A stepper motor sits inside a hollow aluminium beam on a benchtop robot, and is fitted through a window in the beam's back. Design the cover for that window. Measured from the middle of the beam's height, the opening is 92 wide and 62 high with 6 mm corners, centred 3 mm lower, and M3 threads in the 4 mm wall stand at ±52 across and ±33 up and down.

The beam's back is flat and 96 high; its end is 64 mm to one side of the centre. The motor's rear face stays 5 mm inside the outer surface, so nothing may reach in further than that. The motor runs warm and needs some air, but fingers must stay out. It is seen from behind and comes off only for service. There is no load beyond a hand leaning on it. We build 300 robots a year.

A flat plate is all this needs. I laser-cut it from 1.52 mm 5052 sheet and anodise it; with no bends there is no second operation on the brake.

At 114 x 84 mm it laps the window by at least 8 mm on every side, which covers the screw threads and stays within the beam's flat back and short of its end. It lies wholly outside the surface, so the motor keeps its 5 mm. The four holes are 3.4 mm, to let M3 screws find their threads.

Five slots, 48 x 4 mm and 10 mm apart, let warm air out. Together they open about 9 cm², and at 4 mm high they are too narrow for a finger. The strips between them are 6 mm wide, enough for a hand leaning on the plate.

CAD program (build123d, mm):

```python
"""Motor hatch."""

from build123d import *

UP = (0, 0, 1)
RIGHT = (1, 0, 0)
AFT = (0, 1, 0)
CUT = Mode.SUBTRACT
CLEAR = {3: 3.4, 4: 4.5, 5: 5.5, 6: 6.6, 8: 9}
PANEL_T = 1.52
HATCH = (114, 84)
HATCH_HOLES = (104, 66)


def frame(origin, x_dir, z_dir):
    return Location(Plane(origin, x_dir, z_dir))


def grid(dx, dy, at=(0, 0)):
    return [(at[0] + i * dx / 2, at[1] + j * dy / 2) for i in ((-1, 1) if dx else (0,)) for j in ((-1, 1) if dy else (0,))]


def on(way, level, points):
    """Places on a face at that level which looks along way; points are the two other coordinates, in the order x, y, z."""
    k = [abs(w) for w in way].index(1)
    return [frame((*p[:k], level, *p[k:]), AFT if k == 0 else RIGHT, way) for p in points]


def drilled(places, d, depth):
    with Locations(*places):
        Cylinder(d / 2, depth, align=(Align.CENTER, Align.CENTER, Align.MAX), mode=CUT)


def pads(width, height, radius, points=((0, 0),)):
    with BuildSketch() as sketch:
        with Locations(*points):
            if not radius:
                Rectangle(width, height)
            elif 2 * radius < min(width, height):
                RectangleRounded(width, height, radius)
            else:
                SlotOverall(max(width, height), min(width, height), rotation=90 * (height > width))
    return sketch.sketch


def prism(axis, sketch, start, end, mode=Mode.ADD):
    """Extrudes a sketch along x, y or z; the sketch's u and v are the two other axes."""
    plane, way = {"x": (Plane.YZ, RIGHT), "y": (Plane.XZ, AFT), "z": (Plane.XY, UP)}[axis]
    extrude(Pos(Vector(way) * min(start, end)) * (plane * sketch), amount=abs(end - start), dir=way, mode=mode)


with BuildPart() as hatch:
    prism("y", pads(*HATCH, 3), 0, PANEL_T)
    drilled(on(AFT, PANEL_T, grid(*HATCH_HOLES)), CLEAR[3], PANEL_T)
    prism("y", pads(48, 4, 2, [(0, 10 * k) for k in range(-2, 3)]), 0, PANEL_T, CUT)

result = hatch.part
```
